- Frees a plug-in module: moved forward 1.4 mm, it lifts the cage's two spring flaps flush with the body.
- Datum: x back from the nose, y from the centreline, z from the heat-sink face; mm.
- Shell: 18.35 wide, nose top z 9.4. It parts at z 3 into a cover above and a base below; the slide goes onto the cover before the base closes it. Ahead of x 7.2 the sides are cut back to y ±8.675 or deeper over their full height. Side tracks at y ±8.675, z 1.8–7.1, sloping in from x 28.3 to y ±7.7 at x 36.2. Flaps end at x 38.2, against shoulders whose outer edges are chamfered 0.25 deep over a length of 0.4; pockets z 3–5.5 continue to x 40.8.
- Grooves above the tracks, x 33.9–37.9, to z 7.65, can keep the ends from springing out.
- Handle pivots: diameter 1.6, x 1.4, z 4.3.
- Springs: diameter 1.6, y ±7.15, z 2.1, rear ends x 23.1; 14.1 N together at most.
- Forward stops after 1.7: slots for parts at x 6.4, z 3–5.2; walls for parts at x 23.1.
- Loads: 30 N withdrawal, 10 N from flaps.
- 100,000 yearly.

Both flaps must lift together, so one piece carries both arms: a bridge over the nose with an arm down each side. Half-hard stainless 304, 0.4 mm thick, fits the tracks with 0.1 mm behind it and stays flush with the body. A progressive die suits the volume.

Each arm dips 1 mm inwards to let its flap drop, then ramps back out to a flush tip 2 mm wide. The flat crest begins near x = 39.4, so 1.4 mm of travel brings it to 38.0, just under the flap's end. The flap's push can take up the 0.1 mm behind the arm and leave the flap that much short of flush; the shoulder's chamfer, 0.25 mm deep, then sheds it. A lug on each arm runs in the upper groove and keeps the arm from springing out.

Two tabs, 1.3 mm wide, turn in under the arms to meet the springs. They also reach the shell's stop walls edge-on, the strip's stiff direction. Two more stop tabs stand in windows near the front. They would foul the shell during fitting, so they are bent in afterwards.

The part in CadQuery (millimetres):

```python
"""Release slide. A bridge with two arms, whose ramps lift the cage's flaps. It is swung onto the open cover; then its stop tabs are bent in."""

from math import pi
import cadquery as cq

SIDE = 18.35 / 2
PLAY = 0.1
SLIDE_T = 0.4
ARM_LOW, ARM_HIGH, ARM_KNEE, ARM_END, ARM_DIP = 1.9, 7, 30, 37.5, 1
KEEP_X = 36
KEEP_TOP = 7.5
RAMP_ROOT = 37.9
RAMP_CREST = 39.2
RAMP_END = 40.2
RAMP_Z = 4.25
RAMP_W = 2
EAR_X, EAR_LOW, EAR_HIGH, BRIDGE_X, BRIDGE_END, BRIDGE_TOP = -0.1, 0.5, 6.2, 2.9, 6.85, 9.95
PIVOT_X, PIVOT_Z = 1.4, 4.3
WINDOW_X, WINDOW_END, WINDOW_H, STOP_TAB_X, STOP_TAB_W, STOP_TAB_Y = 5.7, 8.2, 2.4, 6.4, 1.2, 7.9
STOP_TAB_L = 0.75 * pi * SLIDE_T + SIDE - 2 * SLIDE_T - STOP_TAB_Y  # before it is bent in
SPRING_TAB_X, SPRING_TAB_END, SPRING_TAB_Y = 23.1, 24.4, 6.4
RELIEF_W, RELIEF_Z = 0.5, 2.9  # the notches beside the spring tab reach past its bend
EAVE = BRIDGE_TOP - 2 * SLIDE_T
RIVET_D = 1.6


def both_sides(points):
    """A half outline and its mirror image about the sketch's x."""
    return [(x, -y, *r) for x, y, *r in points] + points[::-1]


def outline(points):
    """A polygon as a sketch; a third number rounds that corner."""
    corners = [p[:2] for p in points]
    s = cq.Sketch().polygon(corners + corners[:1])
    for x, y, r in (p for p in points if any(p[2:])):
        s = s.reset().vertices(cq.selectors.NearestToPointSelector((x, y, 0))).fillet(r)
    return s.reset()


def strip(points, t):
    """The section of a strip t thick along its middle line, bent with an inside radius of t."""
    runs = [(cq.Vector(*b) - cq.Vector(*a)).normalized() for a, b in zip(points, points[1:])]
    left, right = [], []
    for (x, y), a, b in zip(points, runs[:1] + runs, runs + runs[-1:]):
        turn = a.cross(b).z
        if abs(turn) < 1e-9:
            r_left, r_right = 0, 0
        else:
            r_left, r_right = (t, 2 * t) if turn > 0 else (2 * t, t)
        k = t / 2 / (1 + a.dot(b))
        dx, dy = -k * (a.y + b.y), k * (a.x + b.x)
        left.append((x + dx, y + dy, r_left))
        right.append((x - dx, y - dy, r_right))
    return outline(left + right[::-1])


def slide_side(tab_z):
    """The slide's side, from the bridge's front round to its rear; the spring tab ends at tab_z."""
    r, low, high = 0.18, RAMP_Z - RAMP_W / 2, RAMP_Z + RAMP_W / 2
    return [(BRIDGE_X, EAVE), (BRIDGE_X, EAR_HIGH, 0.4), (EAR_X, EAR_HIGH, 0.6), (EAR_X, EAR_LOW, 0.6), (BRIDGE_END, EAR_LOW, 0.4), (BRIDGE_END, ARM_LOW, r),
            (SPRING_TAB_X - RELIEF_W, ARM_LOW), (SPRING_TAB_X - RELIEF_W, RELIEF_Z, r), (SPRING_TAB_X, RELIEF_Z, r), (SPRING_TAB_X, tab_z),
            (SPRING_TAB_END, tab_z), (SPRING_TAB_END, RELIEF_Z, r), (SPRING_TAB_END + RELIEF_W, RELIEF_Z, r), (SPRING_TAB_END + RELIEF_W, ARM_LOW),
            (ARM_END, ARM_LOW, r), (ARM_END, low, r), (RAMP_END, low, r), (RAMP_END, high, r), (ARM_END, high, r),
            (ARM_END, KEEP_TOP, r), (KEEP_X, KEEP_TOP, r), (KEEP_X, ARM_HIGH, r), (BRIDGE_END, ARM_HIGH, r), (BRIDGE_END, EAVE)]


def slide_window(tab_l):
    """The window round a stop tab, which stands tab_l past the start of its bend."""
    r, tip = 0.25, STOP_TAB_X - SLIDE_T + tab_l
    half = [(tip, STOP_TAB_W / 2), (WINDOW_X, STOP_TAB_W / 2, r), (WINDOW_X, WINDOW_H / 2, r), (WINDOW_END, WINDOW_H / 2, r)]
    return [(x, PIVOT_Z + z, *r) for x, z, *r in both_sides(half)]


bent_in = True

t, mid = SLIDE_T, SIDE - SLIDE_T / 2

side = cq.Workplane("XZ").placeSketch(outline(slide_side(ARM_LOW + 2 * t))).extrude(-SIDE - 1)
window = cq.Workplane("XZ").placeSketch(outline(slide_window(0 if bent_in else STOP_TAB_L))).extrude(-SIDE - 1)
pivot = cq.Workplane("XZ").center(PIVOT_X, PIVOT_Z).circle(RIVET_D / 2 + PLAY).extrude(-SIDE - 1)

p = (
    cq.Workplane("XY")
    .workplane(offset=EAR_LOW)
    .placeSketch(strip([(EAR_X, mid), (ARM_KNEE, mid), (RAMP_ROOT, mid - ARM_DIP), (RAMP_CREST, mid), (RAMP_END, mid)], t))
    .extrude(EAVE - EAR_LOW)
    .intersect(side)
    .cut(window)
    .cut(pivot)
)

if bent_in:
    stop_tab = (
        cq.Workplane("XY")
        .workplane(offset=PIVOT_Z)
        .placeSketch(strip([(WINDOW_X, mid), (STOP_TAB_X + t / 2, mid), (STOP_TAB_X + t / 2, STOP_TAB_Y)], t))
        .extrude(STOP_TAB_W / 2, both=True)
    )
    p = p.union(stop_tab)

spring_tab = (
    cq.Workplane("YZ")
    .workplane(offset=SPRING_TAB_X)
    .placeSketch(strip([(mid, RELIEF_Z), (mid, ARM_LOW + t / 2), (SPRING_TAB_Y, ARM_LOW + t / 2)], t))
    .extrude(SPRING_TAB_END - SPRING_TAB_X)
)
bridge = (
    cq.Workplane("YZ")
    .workplane(offset=BRIDGE_X)
    .placeSketch(strip([(mid, EAVE - 1), (mid, BRIDGE_TOP - t / 2), (0, BRIDGE_TOP - t / 2)], t))
    .extrude(BRIDGE_END - BRIDGE_X)
)

result = p.union(spring_tab).union(bridge).mirror("XZ", union=True)
```
